1,200 a year of a block that hangs a food shelf on an upright and carries one end of the shelf's lid. Heights are from the shelf plate's top; widths from the lid's axis.

- Upright: a 5 mm aluminium web on the outer side, with 5.5 holes at ±23, height 22, and 4.1 holes for dowels at ±12, height 20.
- Lid: a 10 mm journal at height 33, in a flanged bush of 12 outside diameter. The lid's hub turns 11.2 mm from the web, and the bush's flange takes 1 mm of that.
- Shelf plate: 4.5 holes at ±6, 5 mm from the web.
- Leads cross at ±19.5, height 7, through 14 mm holes in the web. They are laid in with their plugs fitted.
- Load: 50 N down, and 7 N m fore and aft.
- Room: ±32.5 wide, 49 high.

Ten millimetres is what the web, the hub and the bush's flange leave. A flat block of that thickness can be laser-cut from 6061-T6 plate, and one jig then locates the bore, dowels and threads together. That matters because the lid's axis depends on them.

The foot is 64 wide and the block rises 46 to a rounded top round the 12 mm bush seat. Two M5 threads draw it to the upright. Two 4 mm dowels fix its position and can take the 7 N m alone: 7,000 / 24 = 290 N each, 23 MPa in shear.

The shelf plate is screwed up into two M4 threads, 10.5 deep, in the sole.

The leads' ways are slots 14 wide, open at the bottom and ending 14 above the sole. A lead with its plug slips in from below, and the shelf plate closes the slot beneath it.

The part in build123d (millimetres):

```python
"""Pivot block. Z is measured from the shelf plate's underside, so the plate's top, where the brief's heights start, is at Z = 4."""

import math
from build123d import *

SIDES = (-1, 1)
PITCH = {3: 0.5, 4: 0.7, 5: 0.8, 6: 1.0, 10: 1.5}
CARRIER_T, PIVOT_Z = 4, 37
PIVOT_T, PIVOT_HALF, PIVOT_BORE, PIVOT_THREAD = 10, 32, 12, 10.5
PIVOT_SCREWS, PIVOT_FEET = [(s * 23, 26) for s in SIDES], (-6, 6)
DOWELS = [(s * 12, 24) for s in SIDES]
DOWEL_D = 4
PIVOT_WAYS, WAY_D = [(s * 19.5, 11) for s in SIDES], 14  # wide enough for the plugs


def level(z):
    return Plane.XY.offset(z)


def side(x):
    """Sketch in (y, z); the normal is +X."""
    return Plane.YZ.offset(x)


def shifted(points, by):
    return [(x + by[0], y + by[1]) for x, y in points]


def mirrored(corners):
    """The right half of an outline, followed by its left half."""
    return [*corners, *[(-c[0], *c[1:]) for c in reversed(corners)]]


def outline(corners):
    """Polygon through (u, v) or (u, v, corner radius)."""
    with BuildSketch() as sketch:
        with BuildLine():
            Polyline([c[:2] for c in corners], close=True)
        make_face()
        for u, v, r in [c for c in corners if len(c) > 2 and c[2]]:
            fillet(vertices().sort_by_distance((u, v, 0))[0], r)
    return sketch.sketch if sketch.face().normal_at().Z > 0 else Sketch([-sketch.face()])


def rounded(size, r=0, at=((0, 0),)):
    """Rectangles with corner radius r; slots where r is half the shorter side."""
    with BuildSketch() as sketch:
        with Locations(*at):
            if 2 * r >= min(size):
                SlotOverall(max(size), min(size), rotation=90 * (size[1] > size[0]))
            elif r:
                RectangleRounded(*size, r)
            else:
                Rectangle(*size)
    return sketch.sketch


def circles(points, d):
    with BuildSketch() as sketch:
        with Locations(*points):
            Circle(d / 2)
    return sketch.sketch


def pad(plane, sketch, depth, mode=Mode.ADD):
    extrude(plane * sketch, amount=depth, dir=plane.z_dir, mode=mode)


def pocket(plane, sketch, depth):
    pad(plane, sketch, depth, Mode.SUBTRACT)


def holes(plane, points, d, depth):
    pocket(plane, circles(points, d), depth)


def tapped(plane, points, d, depth):
    """Blind thread; its core is drilled three pitches further."""
    holes(plane, points, d, depth)
    holes(plane, points, d - PITCH[d], depth + math.copysign(3 * PITCH[d], depth))


def pivot_block_outline():
    """Open underneath, so that a lead is laid in with its plug on."""
    with BuildSketch() as sketch:
        add(outline(mirrored([(PIVOT_HALF, CARRIER_T, 1), (PIVOT_HALF, 33, 6), (9, PIVOT_Z + 13, 12)])))
        add(rounded((WAY_D, 2 * WAY_D), WAY_D, shifted(PIVOT_WAYS, (0, -WAY_D / 2))), mode=Mode.SUBTRACT)
    return sketch.sketch


with BuildPart() as part:
    pad(side(0), pivot_block_outline(), -PIVOT_T)
    for points, d in (([(0, PIVOT_Z)], PIVOT_BORE), (PIVOT_SCREWS, 5)):
        holes(side(0), points, d, -PIVOT_T)
    holes(side(0), DOWELS, DOWEL_D, -PIVOT_T)
    tapped(level(CARRIER_T), [(-PIVOT_T / 2, y) for y in PIVOT_FEET], 4, PIVOT_THREAD)

result = part.part
```
